Behind a robot's 21.5 inch portrait display, a shell closes the housing and lets the display's heat out. From the centre of the glass, y up and depths behind its face, the front bezel's rim is 322 x 564 mm with 18 mm corners at 22 mm depth, and its eight screw bosses end at 19 mm depth, at (±151, ±95) and (±120, ±270). The display gives off 18 W; its case is 200 x 430 mm and 35 mm deep, hexagonal M4 spacers 7 mm across flats stand on it at x = ±50, y = 60 and 160, and its plugs need 76 x 40 mm round (0, 110). A steel bar that steadies the robot's hands is screwed through the shell to M4 threads at (±70, -197), where the display has feet ending at 35.5 mm depth. The display hangs by its spacers, so a press on the glass does not load the shell, and 500 a year are needed.

A wide, shallow pan with screw wells is a moulding, here in ABS with a 2.5 mm wall, painted.

The rim matches the bezel and runs almost straight for 5 mm. Then the sides slope in by 26 mm to a flat back at 38 mm depth, which makes the housing look thin from the side and still clears the display's case.

That depth also puts the inner face at 35.5 mm, against the display's feet. The bar's two screws therefore clamp the wall between solid faces and do not bow it.

Eight wells reach 3 mm past the rim to the bezel's bosses, so the screw heads sit below the surface. Holes of 9 mm let the spacers through without touching, since a 7 mm hexagon is 8.1 mm over its corners.

Thirteen slots, 40 x 4 mm, open the wall at y = -130, and the plug window opens it 240 mm further up. The display's case stands only 0.5 mm inside the wall, so little air can flow between the two, and the cooling has to be tested.

The part in FreeCAD (millimetres):

```python
"""Screen back."""

import math
import FreeCAD as App
import Part
from FreeCAD import Vector

THIN = 2.5  # small mouldings
DRAFT = 1
CLEAR = {3: 3.4, 4: 4.5, 5: 5.5, 6: 6.6, 8: 9}  # ISO 273 medium clearance holes
SCREEN_TILT = 25
SCREEN = App.Placement(Vector(0, -168, 1016), App.Rotation(Vector(1, 0, 0), 90 - SCREEN_TILT))
BEZEL, BEZEL_R, BEZEL_DEPTH, SCREEN_DEPTH = (322, 564), 18, 22, 38
BEZEL_SCREWS = [(s * x, t * y) for s in (1, -1) for t in (1, -1) for x, y in ((151, 95), (120, 270))]
VESA_Y, VESA = 110, 100  # VESA 100 x 100, M4
VESA_SCREWS = [(s * VESA / 2, VESA_Y + t * VESA / 2) for s in (1, -1) for t in (1, -1)]
PLUG_WINDOW = (76, 40)
FOREARM_DROP = 36
ELBOW_Y, ELBOW_Z = -16, 916
HAND_X, HAND_REACH = 133, 195  # the forearm's seat behind the screen
FOREARM = App.Rotation(Vector(1, 0, 0), FOREARM_DROP).multVec(Vector(0, -1, 0))
HAND = SCREEN.inverse().multVec(Vector(HAND_X, ELBOW_Y, ELBOW_Z) + FOREARM * HAND_REACH)
BAR_SCREWS = [(s * 70, HAND.y) for s in (1, -1)]
DOWN = Vector(0, 0, -1)
UP = Vector(0, 0, 1)


def peg(at, way, d, length, draft=DRAFT):
    """A round boss or hole that starts at d and widens by its draft."""
    return Part.makeCone(d / 2, d / 2 + length * math.tan(math.radians(draft)), length, at, way)


def cups(wells, level):
    """Screw wells (seat, way they open, bore, floor, length): level 0 is their hollow, 1 their outside."""
    return [peg(at + way * (floor * (1 - level)), way, d + 4 * level, length + 2 - level) for at, way, d, floor, length in wells]


def drill(spots, d, depth=20):
    """Round cutters that reach depth to both sides of their spots."""
    return [Part.makeCylinder(d / 2, 2 * depth, spot + DOWN * depth) for spot in spots]


def join(arcs):
    """A closed wire through the arcs in order, with straight lines between them."""
    edges = []
    for i, arc in enumerate(arcs):
        following = arcs[(i + 1) % len(arcs)]
        edges.append(arc)
        edges.append(Part.makeLine(arc.valueAt(arc.LastParameter), following.valueAt(following.FirstParameter)))
    return Part.Wire(edges)


def rounded_rectangle(width, height, r, centre):
    x, y = width / 2 - r, height / 2 - r
    corners = ((x, y, 0), (-x, y, 90), (-x, -y, 180), (x, -y, 270))
    return join([Part.makeCircle(r, centre + Vector(cx, cy, 0), UP, a, a + 90) for cx, cy, a in corners])


def slot(length, width, centre):
    """An upright slot."""
    end = Vector(0, (length - width) / 2, 0)
    return join([
        Part.makeCircle(width / 2, centre + end, UP, 0, 180),
        Part.makeCircle(width / 2, centre - end, UP, 180, 360),
    ])


BEZEL_WELLS = [(Vector(x, y, 3 - BEZEL_DEPTH), DOWN, 6.5, 2, 30) for x, y in BEZEL_SCREWS]


def pan(*levels):
    """A solid through the screen's outline at each (z, inset)."""
    wires = [
        rounded_rectangle(BEZEL[0] - 2 * inset, BEZEL[1] - 2 * inset, max(BEZEL_R - inset, 8), Vector(0, 0, z))
        for z, inset in levels
    ]
    return Part.makeLoft(wires, True, True)


def back_body(inset=0):
    return pan((inset - BEZEL_DEPTH, inset), (-BEZEL_DEPTH - 5 + 0.65 * inset, 0.3 + inset), (inset - SCREEN_DEPTH, 26 + 0.2 * inset))


part = back_body().cut(back_body(THIN))
limit = back_body(THIN / 2).fuse(pan((-BEZEL_DEPTH, 3), (0, 3)))
part = part.fuse([c.common(limit) for c in cups(BEZEL_WELLS, 1)]).removeSplitter()
part = part.cut(cups(BEZEL_WELLS, 0))

below = -SCREEN_DEPTH - 1
openings = [rounded_rectangle(*PLUG_WINDOW, 6, Vector(0, VESA_Y, below))]
openings += [slot(40, 4, Vector(12 * i, -130, below)) for i in range(-6, 7)]  # vents
part = part.cut([Part.Face(w).extrude(UP * (THIN + 2)) for w in openings])

part = part.cut(drill([w[0] for w in BEZEL_WELLS], CLEAR[3], 3))
part = part.cut(drill([Vector(x, y, -SCREEN_DEPTH) for x, y in VESA_SCREWS], 9, 4))
part = part.cut(drill([Vector(x, y, -SCREEN_DEPTH) for x, y in BAR_SCREWS], CLEAR[4], 4))

result = part.removeSplitter()
Part.show(result)
```
